- Use: an operator sets the current with it by hand, reading a scale on the panel.
- Datum: the panel's top face, on the shaft's axis.
- Drive: a knurled brass insert, 20 mm across and 24 mm long, starting 5 mm above the panel. Its M5 set screw, 18 mm above the panel, is tightened with a hexagon key from the side. The screw bears on a flat of the shaft, so for the scale to read true the pointer must stand a quarter turn anticlockwise from it, seen from above.
- Scale: 51 ticks on the panel, ending at radius 57, the short ones starting at 51. At least 4 mm of each must show.
- Torque: 6 N m when forced against the end stop.
- Room: instruments start 85 mm from the axis; stay below the 52 mm high output studs.
- The shaft comes from beside live parts, so the hand should touch no metal.
- Quantity: 400 a year. One small moulding tool is allowed.

Insulation, a pointer and a good grip in one piece suit a moulding. Phenolic is pressed round the insert; it insulates and stays stiff when warm. Over the insert's surface 6 N m is only 0.4 MPa, which the knurl holds.

The grip is 79 mm across, so 6 N m needs about 76 N from each side of the hand. Twelve shallow flutes stop it slipping. Below it a skirt spreads to 105 mm and carries the pointer out towards the ticks, of which 4.5 mm still show. The whole is 31.5 mm high and runs 2 mm clear of the panel.

It is hollow underneath, with walls of about 5 mm round the grip and a 30 mm boss round the insert, so that it cures evenly. The grip narrows to 77 mm at the top, and the flutes open upward, for draft. A side core leaves a 5.5 mm hole for the key, and the set screw stays deep inside it.

The part in CadQuery (millimetres):

```python
"""Knob. z = 0 is the skirt's underside, 2 mm above the panel's top face."""

import cadquery as cq

SKIRT_D, SKIRT_RIM, SKIRT_H = 105, 3, 11
KNOB_D, KNOB_TOP_D, KNOB_H, CROWN_D, CROWN_H = 79, 77, 30, 62, 1.5
FLUTES, FLUTE_R, FLUTE_DEPTH = 12, 14, 1.2
KNOB_WALL = 4.5
BOSS_D = 30
KNOB_SET = 16
KEY_HOLE = 5.5
INSERT_D = 20
INSERT_L = 24
INSERT_Z = 3


def knob_blank():
    """The moulding before the insert's room and the key hole are taken out."""
    skirt, grip, top, crown = SKIRT_D / 2, KNOB_D / 2, KNOB_TOP_D / 2, CROWN_D / 2
    roof = KNOB_H - KNOB_WALL
    section = (
        cq.Sketch()
        .polygon([(0, 0), (skirt, 0), (skirt - 0.2, SKIRT_RIM), (grip, SKIRT_H), (top, KNOB_H), (crown + 0.5, KNOB_H),
                  (crown, KNOB_H - 1), (crown - 1, KNOB_H - 1), (crown - 2, KNOB_H + CROWN_H), (0, KNOB_H + CROWN_H), (0, 0)])
        .vertices(cq.selectors.BoxSelector((top - 0.1, 1, -1), (skirt + 1, KNOB_H + 1, 1)))
        .fillet(1.5)
    )
    knob = cq.Workplane("XZ").placeSketch(section).revolve(360, (0, 0, 0), (0, 1, 0))

    flute = cq.Solid.makeCone(FLUTE_R, FLUTE_R + 1.2, KNOB_H - SKIRT_H)
    flutes = (
        cq.Workplane("XY", origin=(0, 0, SKIRT_H + 1))
        .polarArray(grip + FLUTE_R - FLUTE_DEPTH, 180 / FLUTES, 360, FLUTES)
        .eachpoint(lambda loc: flute.moved(loc), True)
    )
    for cutter in flutes.vals():
        knob = knob.cut(cq.Workplane(obj=cutter))

    pointer = (  # the pointer rises from inside the skirt
        cq.Workplane("XY", origin=(0, 0, SKIRT_RIM))
        .polyline([(-4.7, 2 - grip), (-1.1, 5 - skirt), (1.1, 5 - skirt), (4.7, 2 - grip)])
        .close()
        .extrude(SKIRT_H + 1.5 - SKIRT_RIM, taper=3)
    )
    hollow = (  # hollow underneath
        cq.Workplane("XZ")
        .polyline([(0, 0), (skirt - KNOB_WALL, 0), (grip - KNOB_WALL - 1, SKIRT_H - 3), (top - KNOB_WALL - 1, roof),
                   (BOSS_D / 2 + 0.5, roof), (BOSS_D / 2, INSERT_Z), (0, INSERT_Z)])
        .close()
        .revolve(360, (0, 0, 0), (0, 1, 0))
    )
    return knob.union(pointer).cut(hollow)


insert_room = cq.Workplane("XY", origin=(0, 0, INSERT_Z)).circle(INSERT_D / 2).extrude(INSERT_L)
key_hole = cq.Workplane("YZ", origin=(0, 0, KNOB_SET)).circle(KEY_HOLE / 2).extrude(-SKIRT_D)

result = knob_blank().cut(insert_room).cut(key_hole)
```
